A mining truck's front wheels hang on struts outside its two frame rails. A hollow ring round the engine ties the struts to the rails and to each other. This part is one half of the ring's front or rear wall.

Measured from the truck's centre line and the ground:
- Rail: outer face at 1,052.5, underside at 1,800, top at 3,100. The rails are already welded when this part arrives.
- Strut seat: its inner face is at 1,720, from 2,600 to 3,550 high.
- The engine fills a circle of radius 1,150 about a point 2,540 up on the centre line.
- Stay below 4,090 (deck) and above 900 (ground clearance).
- Each wheel pushes up with 842 kN at 3,000 from the centre line. Its strut passes the force and its moment on to the seat, shared by the front and rear walls.
- Mud, and years of load cycles.
- 600 a year.

One wall takes 421 kN, 2,100 outside the rail's middle: about 880 kN m. The ring carries it as a push in the crown and a pull in the keel, some 2,760 apart, so about 320 kN each. A band 320 deep in 38.1 plate sees only 26 MPa from that. The depth is there for the bending of the curved band, which comes on top and is far greater. At the rail's lower corner the cope leaves the band only 238 deep, some 560 above the line of the keel's pull. There 320 kN makes about 180 kN m, or 500 MPa in this plate alone, against a yield of 345. So the wall cannot carry the bending by itself: the ring's skins and the rail must share it, and this joint must be worked out with them, for the load cycles too, before the part is made.

S355 plate, profile-cut, suits a flat part that is welded all round. It is half a ring, because a whole one could not pass over rails that are already in place; the halves slide in from each side and meet on the centre line.

The inner edge has a radius of 1,220, which leaves 70 round the engine. It then follows the rail's outer face and turns under it, with a 15 radius cope that clears the rail's corner. The outer edge has a radius of 1,540 and runs out to a straight edge at 1,720 for the strut seat. A 260 hole lies in the wide part beside the seat.

The part in build123d (millimetres):

```python
"""Collar face."""

import math
from build123d import *

def sin(a):
    return math.sin(math.radians(a))


def cos(a):
    return math.cos(math.radians(a))


def via(x, y):
    """A point that an outline passes on an arc from the point before to the point after."""
    return (x, y, None)


T38 = 38.1
RAIL_X, RAIL_W = 900, 305
RAIL_OUT = RAIL_X + RAIL_W / 2
BUMPER_Y = (-4100, -3800)
BUMPER_Z = (1420, 1670)
WEB_SEAMS = (BUMPER_Y[1], -300, 2100, 4000, 5900, 7700)
FRONT_BELLY = [(BUMPER_Y[1], BUMPER_Z[0]), (-3300, BUMPER_Z[0], 600), (-2900, 1230, 600), (-1750, 1230, 600), (-520, 1800, 600), (WEB_SEAMS[1], 1800)]
COLLAR_Z = 2540
COLLAR_R = (1220, 1540)
COLLAR_ARC = 60
SEAT_X = 1720
SEAT_Z = (2600, 3550)


def trace(points, closed=True):
    """Lines and arcs through points: (x, y) is a corner, (x, y, r) a rounded one (chamfered if r < 0), via(x, y) lies on an arc."""
    if all(len(point) == 2 or point[2] == 0 for point in points):
        return Wire.make_polygon([point[:2] for point in points], closed)
    stops = []
    for k, point in enumerate(points):
        here = Vector(point[:2])
        if len(point) > 2 and point[2]:
            back, on = ((Vector(points[i % len(points)][:2]) - here).normalized() for i in (k - 1, k + 1))
            if point[2] < 0:
                stops += [(here - back * point[2], False), (here - on * point[2], False)]
                continue
            half = math.radians(back.get_angle(on)) / 2
            reach, rise = point[2] / math.tan(half), point[2] / math.sin(half) - point[2]
            stops += [(here + back * reach, False), (here + (back + on).normalized() * rise, True), (here + on * reach, False)]
        else:
            stops.append((here, len(point) > 2 and point[2] is None))
    stops += stops[:1] * closed
    with BuildLine(mode=Mode.PRIVATE) as line:
        for k in range(1, len(stops)):
            if stops[k][1]:
                ThreePointArc(stops[k - 1][0], stops[k][0], stops[k + 1][0])
            elif not stops[k - 1][1] and (stops[k][0] - stops[k - 1][0]).length > 1e-6:
                Line(stops[k - 1][0], stops[k][0])
    return line.wire()


def outline(points, holes=(), windows=()):
    """A sketch: an outline (or a diameter), less round holes (x, y, d) and windows."""
    ring = lambda x, y, d: Wire.make_circle(d / 2, Plane((x, y, 0)))
    face = Face(trace(points) if isinstance(points, list) else ring(0, 0, points), [ring(*h) for h in holes] + [trace(w) for w in windows])
    with BuildSketch(mode=Mode.PRIVATE) as sketch:
        add(face)
    return sketch.sketch


def polar(radius, angle, centre=(0, 0)):
    return (centre[0] + radius * cos(angle), centre[1] + radius * sin(angle))


def bow(radius, a, b, centre=(0, 0)):
    """An arc of an outline, from angle a to angle b."""
    return [polar(radius, a, centre), via(*polar(radius, (a + b) / 2, centre)), polar(radius, b, centre)]


def collar_bow(k, a, b):
    return bow(COLLAR_R[k], a, b, (0, COLLAR_Z))


with BuildPart() as piece:
    foot = math.degrees(math.acos(RAIL_OUT / COLLAR_R[0]))
    belly = FRONT_BELLY[-1][1]
    cope = bow(15, 90, -180, (RAIL_OUT, belly))  # clears the corner of the rail
    keel = math.degrees(math.asin((belly - COLLAR_Z) / COLLAR_R[0]))
    outside = collar_bow(1, -90, COLLAR_ARC - 90) + [(SEAT_X, z) for z in SEAT_Z] + collar_bow(1, 45, 90)
    extrude(outline(outside + collar_bow(0, 90, foot) + cope + collar_bow(0, keel, -90), [(1400, 3150, 260)]), T38)

result = piece.part
```
